This rail runs from front to back between two corner posts of an instrument cabinet, at floor, shelf and deck level.

1. The posts are 30 mm square and their facing sides are 772 mm apart.
2. Each post has a slot 8.2 mm wide down its face, with lips 2.1 mm thick and an undercut 16.5 mm wide behind them. A 6.5 mm hole through the post, on the rail's centre line, admits a 5 mm key.
3. Sheets lie on the rail or against its outer side, flush with the posts. Their M4 and M6 screws come at various places along it.
4. The worst load is 200 N spread along the rail, with less than 1 mm of sag.
5. The cabinet must come apart again with hand tools.
6. Yearly need: 120.

The rail has to sit flush with 30 mm posts and take screws anywhere, so I use 30 mm square slotted profile in 6063-T6, sawn to 772 mm and anodised.

For the joint I use the profile's own core. Its 6.8 mm hole is tapped M8 for 22 mm at each end. A button-head screw in it has a 14 mm head, which enters the post's 16.5 mm undercut and pulls the rail's end against the post. The key reaches it through the post, so no corner bracket takes up room inside the cabinet.

With a second moment of about 36,000 mm⁴, 200 N spread over 772 mm gives 5FL³/384EI = 0.5 mm of sag and about 8 MPa. Both ends are alike, so the rail can't be fitted the wrong way round.

The model, in build123d:

```python
"""Side rail."""

from build123d import *

UP = (0, 0, 1)
DOWN = (0, 0, -1)
SIDES = (-1, 1)
PROFILE, SLOT, LIP, CAVITY, CAVITY_DEEP, SLOT_DEEP, SLOT_FLOOR, CORE = 30, 8.2, 2.1, 16.5, 5.5, 9, 9.5, 6.8
FRAME_Y = 416
INNER_Y = FRAME_Y - PROFILE
CORE_THREAD = 22
HANGS = (Align.CENTER, Align.CENTER, Align.MAX)
CUT = Mode.SUBTRACT


def facing(points, way):
    return [Location(Plane(Vector(p), z_dir=way)) for p in points]


def on_z(points, z):
    return [(x, y, z) for x, y in points]


def drill(points, way, d, depth, lead_in=0):
    """Holes into the face that looks along way."""
    with Locations(*facing(points, way)):
        Cylinder(d / 2, depth, align=HANGS, mode=CUT)
        if lead_in:
            Cone(d / 2, d / 2 + lead_in, lead_in, align=HANGS, mode=CUT)


def slotted_section(cells, size=PROFILE):
    """Section of slot-8 profile, one square cell or two in a row along y, with a core hole in each."""
    half = [(SLOT / 2, 1), (SLOT / 2, -LIP), (CAVITY / 2, -LIP), (CAVITY / 2, -CAVITY_DEEP), (SLOT_FLOOR / 2, -SLOT_DEEP)]
    centres = [(k - (cells - 1) / 2) * size for k in range(cells)]
    slots = [Location((s * size / 2, y), -90 * s) for s in SIDES for y in centres] + [Location((0, s * cells * size / 2), 90 - 90 * s) for s in SIDES]
    with BuildSketch() as section:
        RectangleRounded(size, cells * size, 2)
        with Locations(*slots):
            Polygon(*[(-u, v) for u, v in half], *half[::-1], align=None, mode=CUT)
        with Locations(*[(0, y) for y in centres]):
            Circle(CORE / 2, mode=CUT)
        if cells == 2:
            Polygon((13, -4.5), (13, 4.5), (8.5, 4.5), (3.5, 9.5), (-3.5, 9.5), (-8.5, 4.5), (-13, 4.5), (-13, -4.5), (-8.5, -4.5), (-3.5, -9.5), (3.5, -9.5), (8.5, -4.5), align=None, mode=CUT)
        if size > PROFILE:
            with GridLocations(size - 14, size - 14, 2, 2):
                RectangleRounded(9, 9, 1, mode=CUT)
    return section.sketch


def tapped_length(cells, length, size=PROFILE):
    """A length of profile along z with its cores tapped M8 at both ends."""
    extrude(slotted_section(cells, size), amount=length)
    cores = [(0, (k - (cells - 1) / 2) * size) for k in range(cells)]
    drill(on_z(cores, 0), DOWN, 8, CORE_THREAD)
    drill(on_z(cores, length), UP, 8, CORE_THREAD)


with BuildPart() as rail:
    tapped_length(1, 2 * INNER_Y)

result = rail.part
```
